Two level links of an arm support turn on each other about an upright axis, and this part is the axle. It is fixed to the upper link and turns in the lower one. With the lower link's underside as zero:

- the lower link is 16 mm thick and holds two full-complement needle bearings without inner rings, for a 12.7 mm shaft; their cups are 17.46 mm across and sunk 0.05 mm below its faces;
- loose washers, 12.9 mm bore, fill 16 to 18 mm;
- the upper link has a 12.7 mm bore from 18 to 31 mm, then a 3 mm wall with a 6.6 mm hole, open from above;
- 2.5 mm is free under the lower link.

The joint must turn freely, bear 21 N m of tilting and stay together when the arm is lifted. The owner may add or remove links with hand tools. The yearly need is 400.

With no inner rings, the needles run on the pin itself, at 21 N m / 8 mm = 2.6 kN each. The surface must be hard and true, so the pin is turned from 16MnCr5, case-hardened there and ground to 12.69 mm. Bending is only 105 MPa.

It goes in from below. An M6 screw through the upper link pulls it against the end of that link's bore. The shank is 31.3 mm long, 0.3 mm more than the stack, so tightening the screw cannot pinch the joint.

The head only keeps the lower link on when the arm is lifted, so 1 mm is thick enough. It is 21 mm across, to land on the link outside the 17.46 mm bearing cup. A groove 1 mm wide under the head lets the grinding wheel run out. The pin would spin with its screw, so a 1.5 mm slot across the head takes a screwdriver.

The model, in OpenSCAD:

```openscad
// Link pin. z = 0 is the upper face of its head, 0.3 mm below the lower link's underside.

$fn = 96;
eps = 0.01;

EDGE = 0.5;  // chamfer on handled edges
SLIP = 0.02;  // play of a pin in a reamed hole, and twice that of a journal in its bearing
PITCH = 1;  // M6
LINK_BEARING = [12.7, 17.46, 7.94];  // B-85, full complement, in pairs: 2.6 kN on each at 21 N m of tilting, against a static rating of about 9
RELIEF_W = 1;  // run-out of the grinding wheel at a shoulder
RELIEF_DEPTH = 0.2;
LINK_RISE = 20;
SEAT_WASHER = [12.9, 21, 1];  // steel: it bridges the bearing seat, and passes the weight into the link; bore, outside, thick
LINK_SCREW = 6;
PIN_SEAT = 11;  // top of the pin's bore
END_PLAY = 0.3;  // under a link: the screw draws the pin against the top of its bore, and cannot pinch the joint
PIN_HEAD_D = SEAT_WASHER[1];
PIN_HEAD_T = 1;
PIN_TAP = 10;
PIN_DRILL = 13;
PIN_L = END_PLAY + LINK_RISE + PIN_SEAT;
PIN_SLOT = [1.5, 1.5];  // for a screwdriver: width, depth

// A solid of revolution about z from its (diameter, z) outline.
module turned(outline) {
    rotate_extrude()
        polygon([for (p = outline) [p[0] / 2, p[1]]]);
}

// The room of a blind tapped hole that goes down from z = 0.
module blind_tap(d, thread, drill) {
    core = d - PITCH;
    turned([
        [0, eps], [d, eps], [d, -thread], [core, -thread],
        [core, -drill], [0, -drill - core / 2 * tan(20)]
    ]);
}

d = LINK_BEARING[0] - SLIP / 2;
relief_d = d - 2 * RELIEF_DEPTH;

difference() {
    turned([
        [0, -PIN_HEAD_T], [PIN_HEAD_D, -PIN_HEAD_T], [PIN_HEAD_D, 0],
        [relief_d, 0], [relief_d, RELIEF_W], [d, RELIEF_W],
        [d, PIN_L - EDGE], [d - 2 * EDGE, PIN_L], [0, PIN_L]
    ]);
    translate([0, 0, PIN_L])
        blind_tap(LINK_SCREW, PIN_TAP, PIN_DRILL);
    translate([-PIN_HEAD_D, -PIN_SLOT[0] / 2, -PIN_HEAD_T - eps])
        cube([2 * PIN_HEAD_D, PIN_SLOT[0], PIN_SLOT[1] + eps]);
}
```
